A slow hydraulic motor drives a chain hub through this shaft. It carries 740 N·m at peak and a 10 kN chain pull, turning, at 90.5 mm. All positions run from its inner end, which rubs on a seal ring of 35.5 to 37.5 mm diameter.

- Two 32008 bearing cones, 40 mm bore, at 6.6 to 25.6 and 31.6 to 50.6; the front one needs a shoulder, and a 1 mm shim and a DIN 471 circlip hold the rear one.
- A rocking splined head drives it from inside: 12 teeth, module 2.5, profile shift 0.3, 25° flanks, 32 mm tip diameter, from 23.1 to 43.1, with a 12 mm button ending at 48.1 that the shaft must stop.
- Leakage oil comes in round that head and must get out in front of the bearings.
- Seal lips on 35 mm diameter at 58 and 69.
- Hub: 1:10 taper from 35 mm, 72.5 to 108.5; key 6 x 6 x 20 at its small end, top 19 from the axis; M20 x 1.5 to 130.5, with a 4.5 mm pin hole at 123.
- 10,000 a year.

The chain pull bends the shaft most where the socket for the splined head ends, so I start there. The socket is 48.5 mm deep, which stops the button with 0.4 mm to spare. Beside its floor the wall is a tube, 40 mm outside and 33.6 inside. It bends under 10 kN × 42 mm = 420 N·m, or about 133 MPa. The corner sees more than twice that, so it has a 1.5 mm radius and needs a fatigue test.

The spline is only 23 mm long, with a clear bore before it and 4 mm of chip room beyond it, because it is cut blind.

At this volume a forging in 20MnCr5 saves turning the 46 mm collar from bar. Bearing seats and seal surface are case-hardened and ground; the thread stays soft.

A 6 mm bore through the socket's floor meets a 3 mm hole in the collar and lets the oil out ahead of the front bearing. The circlip groove leaves under 2 mm of wall, but lies behind the spline, where no torque passes.

CAD program (FreeCAD, mm):

```python
"""Output shaft."""

import math
import FreeCAD as App
import Part
from FreeCAD import Vector

HOUSING_H = 59
BEARING_BORE = 40
BEARING_T = 19
CUP_W = 14.5
SPACER_T = 6
SPACER_PLAY = 0.1
CUP_SEAT = SPACER_PLAY + 2 * (SPACER_T + CUP_W)
CUP_BACKS = (CUP_SEAT - CUP_W, CUP_SEAT - CUP_W - SPACER_T)  # back to back, so that their load centres lie 36 apart
SHAFT_D, TAPER, TAPER_L, END_L, TIP_OUT = 35, 0.1, 36, 58, 66.5
SHAFT_IN = 5
SEAT_D = BEARING_BORE + 0.02
SHAFT_L = SHAFT_IN + HOUSING_H + TIP_OUT
COLLAR_AT, COLLAR_T, COLLAR_D = SHAFT_IN + CUP_BACKS[0] + BEARING_T, 5, 46
SHIM_T = 1
CLIP_T, CLIP_GROOVE, CLIP_SLOT = 1.75, 37.5, 1.85  # circlip DIN 471
CLIP_AT = SHAFT_IN + CUP_BACKS[1] - BEARING_T - SHIM_T - CLIP_T
TAPER_AT = SHAFT_L - END_L
SHOULDER = TAPER_AT + TAPER_L
THREAD_D = 20
RELIEF_D = 17.7
RELIEF_W = 3
PIN_HOLE = 4.5
PIN_FROM_TIP = 7.5
KEY_W = 6
KEY_L = 20
KEY_TOP = 19
KEYWAY_W = 5.97
SOCKET_L, SPLINE_L, CHIP_ROOM, CHIP_D = 48.5, 23, 4, 33.6  # the socket is bored clear before and behind its spline
CHIP_R = 1.5  # the socket's thin wall meets its floor where the shaft bends most
SPLINE_AT = SOCKET_L - CHIP_ROOM - SPLINE_L
OIL_BORE, OIL_HOLE, OIL_AT = 6, 3, COLLAR_AT + COLLAR_T / 2
CENTRE_D, CENTRE_H = 3, 2.6  # 60 degree centre hole
TEETH, FLANK = 12, 25
BIG = 2.5  # module
MAJOR = 33
MINOR = 28
SHIFT = 0.3  # profile shift, as on the driving head, whose neck must bear the peak torque


def polar(r, angle):
    return Vector(r * math.cos(math.radians(angle)), r * math.sin(math.radians(angle)), 0)


def turned(*points):
    """A solid of revolution from (diameter, z) corners."""
    corners = [Vector(d / 2, 0, z) for d, z in points]
    profile = Part.Face(Part.makePolygon(corners + corners[:1]))
    return profile.revolve(Vector(0, 0, 0), Vector(0, 0, 1), 360)


def tube(outside, bore, length):
    return turned((bore, 0), (outside, 0), (outside, length), (bore, length))


def drilled(d, depth):
    """A blind hole down from z = 0, with the point of a 140 degree drill."""
    return turned((0, 0), (0, -depth - d / 2 * math.tan(math.radians(20))), (d, -depth), (d, 0))


def socket():
    """An inside spline for twelve involute teeth, its roots rounded for the quench."""
    pitch, flank = BIG * TEETH / 2, math.radians(FLANK)
    radii = (MINOR / 2, (MINOR + MAJOR) / 4, MAJOR / 2)
    rolls = [math.acos(min(pitch * math.cos(flank) / r, 1)) for r in radii]
    thick = (math.pi / 2 + 2 * SHIFT * math.tan(flank)) / TEETH + math.tan(flank) - flank
    halves = [math.degrees(thick - math.tan(a) + a) for a in rolls]

    # the rounding touches the flank's arc and the major circle from within
    rounding = 0.2 * BIG
    low, middle, high = [polar(r, h) for r, h in zip(radii, halves)]
    side = Part.Arc(low, middle, high).toShape().Curve
    centre, radius = side.Center, side.Radius
    reach, away = radii[2] - rounding, centre.Length
    turn = math.acos((away ** 2 + reach ** 2 - (radius - rounding) ** 2) / (2 * away * reach))
    angle = math.degrees(math.atan2(centre.y, centre.x) + turn)
    hub = polar(reach, angle)
    root = polar(radii[2], angle)
    foot = centre + (hub - centre) * (radius / (radius - rounding))
    bend = hub + (root + foot - hub * 2).normalize() * rounding

    falling = [root, bend, foot, middle, low]
    rising = [Vector(p.x, -p.y, 0) for p in falling[::-1]]
    step = 360 / TEETH
    path = rising + [polar(radii[2], 0)] + falling + [polar(radii[0], step / 2), polar(radii[0], step - halves[0])]
    arcs = [Part.Arc(*path[i:i + 3]).toShape() for i in range(0, len(path) - 1, 2)]
    edges = [arc.rotated(Vector(0, 0, 0), Vector(0, 0, 1), k * step) for k in range(TEETH) for arc in arcs]
    return Part.Face(Part.Wire(edges))


COLLAR_END = COLLAR_AT + COLLAR_T
SOCKET_MOUTH = [(CHIP_D, 0), (CHIP_D, SPLINE_AT - 1.5), (MINOR, SPLINE_AT)]
SHAFT_REAR = [(SEAT_D - 1, 0), (SEAT_D, 1), (SEAT_D, COLLAR_AT), (COLLAR_D, COLLAR_AT), (COLLAR_D, COLLAR_END)]
SHAFT_FRONT = [(THREAD_D - 2.4, SHAFT_L), (THREAD_D, SHAFT_L - 1.2), (THREAD_D, SHOULDER), (SHAFT_D - TAPER * TAPER_L - 1, SHOULDER), (SHAFT_D - TAPER * (TAPER_L - 0.5), SHOULDER - 0.5), (SHAFT_D, TAPER_AT),
               (SHAFT_D, COLLAR_END + 1), (SHAFT_D + 2, COLLAR_END)]

chip_room = Part.makeCylinder(CHIP_D / 2, CHIP_ROOM, Vector(0, 0, SOCKET_L - CHIP_ROOM))
chip_room = chip_room.makeFillet(CHIP_R, [e for e in chip_room.Edges if e.CenterOfMass.z > SOCKET_L - 0.01])

part = turned((0, SPLINE_AT), *SOCKET_MOUTH[::-1], *SHAFT_REAR, *SHAFT_FRONT[::-1], (CENTRE_D, SHAFT_L), (0, SHAFT_L - CENTRE_H))
part = part.cut(tube(SHAFT_D, RELIEF_D, RELIEF_W).translated(Vector(0, 0, SHOULDER)))
part = part.cut(tube(COLLAR_D, CLIP_GROOVE, CLIP_SLOT).translated(Vector(0, 0, CLIP_AT)))
part = part.cut(socket().extrude(Vector(0, 0, SPLINE_AT + SPLINE_L)))
part = part.cut(chip_room)

# oil bore up the axis, and the hole that lets the oil out through the collar
part = part.cut(drilled(OIL_BORE, OIL_AT + 2).rotated(Vector(0, 0, 0), Vector(1, 0, 0), 180))
oil_hole = drilled(OIL_HOLE, SHAFT_D)
oil_hole.Placement = App.Placement(Vector(SHAFT_D, 0, OIL_AT), App.Rotation(Vector(0, 1, 0), 90))
part = part.cut(oil_hole)

part = part.cut(Part.makeCylinder(PIN_HOLE / 2, 2 * THREAD_D, Vector(-THREAD_D, 0, SHAFT_L - PIN_FROM_TIP), Vector(1, 0, 0)))

# keyway, round at its inner end and open at the shoulder
floor, half = KEY_TOP - KEY_W, KEYWAY_W / 2
key_start, key_end = SHOULDER - KEY_L, SHOULDER + RELIEF_W
left, right = Vector(floor, -half, key_start), Vector(floor, half, key_start)
left_end, right_end = Vector(floor, -half, key_end), Vector(floor, half, key_end)
keyway = Part.Wire([
    Part.Arc(left, Vector(floor, 0, key_start - half), right).toShape(),
    Part.LineSegment(right, right_end).toShape(),
    Part.LineSegment(right_end, left_end).toShape(),
    Part.LineSegment(left_end, left).toShape(),
])
part = part.cut(Part.Face(keyway).extrude(Vector(KEY_W, 0, 0)))

result = part.removeSplitter()
Part.show(result)
```
